Behind the mast of a three-wheeled lifter, a short member carries the upright head tube of the steered rear wheel, and on its flanks the side plates that hold 130 kg of ballast each. Taking the steering axis and the floor as datum, the head tube is 70 mm in diameter and runs from 430 to 632 mm high, and the mast's rear face, 100 mm wide and leaning back 16°, lies 118 mm ahead of the axis at 530 mm high. A 6 mm cap closes the member 105 mm behind the axis, and a tie-down eye, 54 mm long, is welded on top just ahead of the cap. The wheel bears up to about 4.2 kN and pushes with up to 1.2 kN at floor level; 150 are needed a year.

The wheel's push acts 530 mm below the member and tries to rock the head tube: 1.2 × 0.53 = 0.64 kN m. The tube therefore needs to be held at two levels, well apart.

A 100 × 150 × 5 mm hollow section in S355, on edge, does that. Its top and bottom walls grip the head tube 150 mm apart, and about 25 mm of tube stands out at each end for welding. The 70 mm openings fit in the 80 mm flat between the section's corners. At the openings the two side walls alone have 37 cm³, so the push gives about 17 MPa.

The width matches the mast, so the flanks run flush and the side plates can be welded across both. The front is sawn at 16° to meet the mast's face. The openings are milled through both walls in one setting, which keeps them in line.

The part in CadQuery (millimetres):

```python
"""Tail. The origin lies on the steering axis, 530 above the floor; y points forward and z up.

PIVOT_Y, TAIL_REAR, STEER_Y and TAIL_FRONT are counted from the front axle, and heights from the floor.
"""

import math
import cadquery as cq

MAST = (100, 150, 5)
PIVOT_Y = -1070
PIVOT_Z = 1180
LEAN = 16
MAST_FACE = MAST[1] / 2
TAIL_Z = 530
TAIL_REAR = -1185
STEER_Y = -1080
HEAD_TUBE_D = 70


def sin(angle):
    return math.sin(math.radians(angle))


def cos(angle):
    return math.cos(math.radians(angle))


def tan(angle):
    return math.tan(math.radians(angle))


MAST_AHEAD = (0, cos(LEAN), sin(LEAN))


def mast_rear(z):
    """y of the mast's rear face at a height."""
    return PIVOT_Y + (PIVOT_Z - z) * tan(LEAN) - MAST_FACE / cos(LEAN)


def hollow_section(width, height, wall, start, end):
    """EN 10219 hollow section along y, with corners of twice the wall."""
    return (
        cq.Workplane("ZX", origin=(0, start, 0))
        .rect(height, width)
        .extrude(end - start)
        .edges("|Y")
        .fillet(2 * wall)
        .faces("<Y or >Y")
        .shell(-wall)
    )


TAIL_FRONT = mast_rear(TAIL_Z)

tube = hollow_section(*MAST, TAIL_REAR - STEER_Y, TAIL_FRONT - STEER_Y + MAST[1])

# all that lies ahead of the mast's rear face
waste = (
    cq.Workplane(cq.Plane((0, TAIL_FRONT - STEER_Y, 0), (1, 0, 0), MAST_AHEAD))
    .rect(2 * MAST[1], 2 * MAST[1])
    .extrude(2 * MAST[1])
)

head_tube_bore = (
    cq.Workplane("XY", origin=(0, 0, -MAST_FACE))
    .circle(HEAD_TUBE_D / 2)
    .extrude(MAST[1])
)

result = tube.cut(waste).cut(head_tube_bore)
```
